A gas tube 5.0 mm in diameter and 5 mm long sits in a screw cap and carries lightning surges to earth: 10 kA, 8/20 microseconds. Your part takes that current from the tube to the cap and holds the tube when the cap is unscrewed. New tubes are pushed in by hand.

Datum is the floor of the cap's pocket. The pocket is 5.7 mm across for the first 2 mm, then 5.9 mm up to 8.2 mm. Fitted, the tube's earth electrode lies from 6.5 to 7.1 mm; its live electrode starts at 10.9 mm, and needs 1 mm or more of clearance. The tube slides 1 mm along as the cap is tightened.

A coil spring, 4.5 mm outside, stands on the floor and pushes the tube. It must not fall out either, and it can't carry the surge. We make 50,000 caps a year.

The tube has to slide and still be held with good contact, so I grip its earth electrode with four spring fingers. Phosphor bronze springs and conducts well enough; silver plate lowers the contact resistance.

The bore is 4.85 mm, so the 5.0 mm electrode lifts each finger by 0.075 mm. The fingers are 0.3 mm thick and touch 4.5 mm from their root, which strains them by about 0.3%. They leave room in the 5.9 mm pocket to spread.

Slots 2 mm wide leave four fingers about 2 mm wide, 2.4 mm² in all. A surge of 10 kA, some 1,400 A²s, warms that by less than 10 K.

The foot, 5.73 mm across and 2 mm long, presses into the cap. Inside it a 4.4 mm seat pinches the spring's end coil. At 8.5 mm long, the clip stops 2.4 mm short of the live electrode.

It is bored and turned from bar, then slotted.

CAD program (build123d, mm):

```python
"""Tube clip."""

from build123d import *

EDGE = 0.3
CAP_D = 10.5
CLIP_L, CLIP_BORE, CLIP_WALL, CLIP_SLOT = 8.5, 4.85, 0.3, 2
FOOT_D, FOOT_L, FOOT_TIGHT = 5.7, 2, 0.03  # pressed into the cap
SPRING_SEAT_D, SPRING_SEAT_L = 4.4, 1  # grips the spring's end coil
UP = (Align.CENTER, Align.CENTER, Align.MIN)
CLIP_OUTSIDE = [
    (FOOT_D + FOOT_TIGHT, 0), (FOOT_D + FOOT_TIGHT, FOOT_L), (CLIP_BORE + 2 * CLIP_WALL, FOOT_L + EDGE), (CLIP_BORE + 2 * CLIP_WALL, CLIP_L)]
CLIP_INSIDE = [
    (SPRING_SEAT_D, 0), (SPRING_SEAT_D, SPRING_SEAT_L), (CLIP_BORE, SPRING_SEAT_L + EDGE), (CLIP_BORE, CLIP_L - EDGE), (CLIP_BORE + EDGE, CLIP_L)]


def turned(outside, inside=()):
    """An outline revolved about z; solid if it has no inside."""
    inside = list(inside) or [(0, outside[0][1]), (0, outside[-1][1])]
    with BuildPart() as piece:
        with BuildSketch(Plane.XZ):
            Polygon(*[(d / 2, z) for d, z in outside + inside[::-1]], align=None)
        revolve(axis=Axis.Z)
    return piece.part


with BuildPart() as clip:
    add(turned(CLIP_OUTSIDE, CLIP_INSIDE))
    with Locations((0, 0, FOOT_L)), PolarLocations(0, 2, angular_range=180):
        Box(CAP_D, CLIP_SLOT, CLIP_L, align=UP, mode=Mode.SUBTRACT)

result = clip.part
```
